- Gives a small indoor floor toy its grip on hard floors and over mat edges of 2.5 mm; two per toy, so 100,000 a year.
- Wheel (centred on its own mid-plane): rim 18 mm across and 8 mm wide. A ridge, 20 mm across, 2 mm wide at its foot and 1.4 mm at its crest, runs round its middle and is broken by six gaps, each 3 mm wide, 60° apart.
- The axle is 12 mm above the floor.
- The wheel turns in a well of 13.2 mm radius, with 1.7 mm free on one side of the rim and 1.2 mm on the other.
- Drive: 0.015 N m in use, 0.06 N m when stalled, 160 rpm.
- A cat standing on the toy can put up to about 64 N on one wheel, the toy's own weight included.
- It must go on by hand without adhesive.

With the axle at 12 mm the outside is moulded to 24 mm. Stretched onto the rim it grows to about 24.4 mm, which clears the well by 1.0 mm and lifts the axle by 0.2 mm at most. Silicone grips smooth floors and stretches over the ridge by hand.

The bore is 17.5 mm, so it sits on the 18 mm rim with about 3% stretch. A groove inside takes the ridge and keeps the tyre from walking off sideways.

Stretch alone might let it creep round the rim, so six lugs, 3 mm wide, fill the ridge's gaps. At stall they share 0.06 N m / 9.5 mm = 6.3 N, about 1 N each.

Twenty shallow grooves, 0.4 mm deep, cross the tread and give it edges to catch a mat with. The outer corners are rounded by 1 mm.

It is pressed in a mould that parts at mid-width, and the soft groove strips off the core.

The part in build123d (millimetres):

```python
"""Tyre."""

from build123d import *

ROOT = 0.5  # added to the lugs' blocks radially and along the axle, so that they merge with the tyre
TYRE_D = 24
TYRE_W = 8
TREADS = 20
TYRE_GRIP = 0.5
LUGS, LUG_W = 6, 3  # the tyre's lugs lie in gaps of the wheel's ridge
RIM_D = 18
RIDGE_D = 20
RIDGE_W = 2


def turned(points):
    """A solid of revolution about Z from (r, z) corners."""
    with BuildPart() as body:
        with BuildSketch(Plane.XZ):
            with BuildLine():
                Polyline(*points, close=True)
            make_face()
        revolve(axis=Axis.Z)
    return body.part


side, ridge, bore = TYRE_W / 2, RIDGE_W / 2, (RIM_D - TYRE_GRIP) / 2
half = [((RIDGE_D - TYRE_GRIP) / 2, ridge - 0.3), (bore, ridge), (bore, side), (TYRE_D / 2, side)]
with BuildPart() as tyre:
    add(turned([*half, *[(r, -z) for r, z in reversed(half)]]))
    fillet(tyre.edges().filter_by(GeomType.CIRCLE).group_by(SortBy.RADIUS)[-1], 1)
    with PolarLocations(RIM_D / 2 + 0.05, LUGS, start_angle=180 / LUGS):
        Box((RIDGE_D - RIM_D) / 2 + ROOT, LUG_W, RIDGE_W + ROOT, align=(Align.MIN, Align.CENTER, Align.CENTER))
    with PolarLocations(TYRE_D / 2 + 0.1, TREADS, start_angle=180 / TREADS):
        Cylinder(0.5, TYRE_W + 1, mode=Mode.SUBTRACT)

result = tyre.part
```
